A GPS puck with a compass sits on top of a drone, on two upright aluminium posts. What is missing is the piece between puck and posts.

Datum: centre of the puck's underside, z up. The underside is flat and 50 mm across. A 3 mm cable leaves it downward, 24 mm from the centre on the x axis. The posts are 6 mm in diameter, at x = ±13, and their tops are at z = -4. They are plain bar with no holes.

When the craft tips over, the puck takes 30 N along y, 7 mm above the datum. Nothing magnetic, please: the compass is right above. It lives outdoors in full sun, but dry. We build 20 a year.

PETG keeps the compass undisturbed, and at 20 a year it is simply printed.

The puck needs a flat face to stick to, so the top is a disc 2.4 mm thick. At 42 mm across it ends at radius 21, and the cable, whose near side is at 22.5 mm, passes beside it.

Plain posts are best held by bonding, which needs length. Each socket reaches down to z = -18.4 and so grips 14.4 mm of post. At its mouth the tip-over gives 30 N x 25.4 mm, or about 380 N mm a post; over that length it becomes about 26 N at the top of the socket and 11 N at its mouth. The sockets taper from 10.5 mm at the disc to 8.5 mm at the mouth, where the wall is thinnest. The bore has 0.3 mm of play for the adhesive.

It is printed solid, upside down on its disc, with the sockets upright.

The model, in CadQuery:

```python
"""GPS stand. A disc for the puck, with a tapered socket for each post."""

import cadquery as cq

FLOOR_Z = 145  # underside of the hub
PLATE_T = 2
PANEL_H = 66
FLOOR_TOP = FLOOR_Z + PLATE_T
TOP_Z = FLOOR_TOP + PANEL_H
DECK_Z = TOP_Z + PLATE_T
PLAY = 0.3  # between a printed piece and what goes into it
GPS_Z = 264
STAND_X = 13
STAND_TIP_D, STAND_NECK_D = 8.5, 10.5
STAND_TAPER = 16
STAND_DISC_D, STAND_DISC_T = 42, 2.4
STAND_FLOOR = 2
MAST_D, MAST_L = 6, 43
MAST_Z = DECK_Z + STAND_FLOOR

reach = STAND_DISC_T + STAND_TAPER
socket = cq.Solid.makeCone(STAND_NECK_D / 2, STAND_TIP_D / 2, STAND_TAPER)
stand = (
    cq.Workplane("XY")
    .circle(STAND_DISC_D / 2)
    .extrude(-STAND_DISC_T)
    .faces("<Z")
    .workplane(origin=(0, 0, 0))
    .rarray(2 * STAND_X, 1, 2, 1)
    .eachpoint(lambda loc: socket.moved(loc), useLocalCoordinates=True, combine=True)
    .faces("<Z")
    .workplane(origin=(0, 0, 0))
    .rarray(2 * STAND_X, 1, 2, 1)
    .cskHole(MAST_D + PLAY, MAST_D + 3 * PLAY, 82, depth=MAST_Z + MAST_L - (GPS_Z - reach))
)

result = stand
```
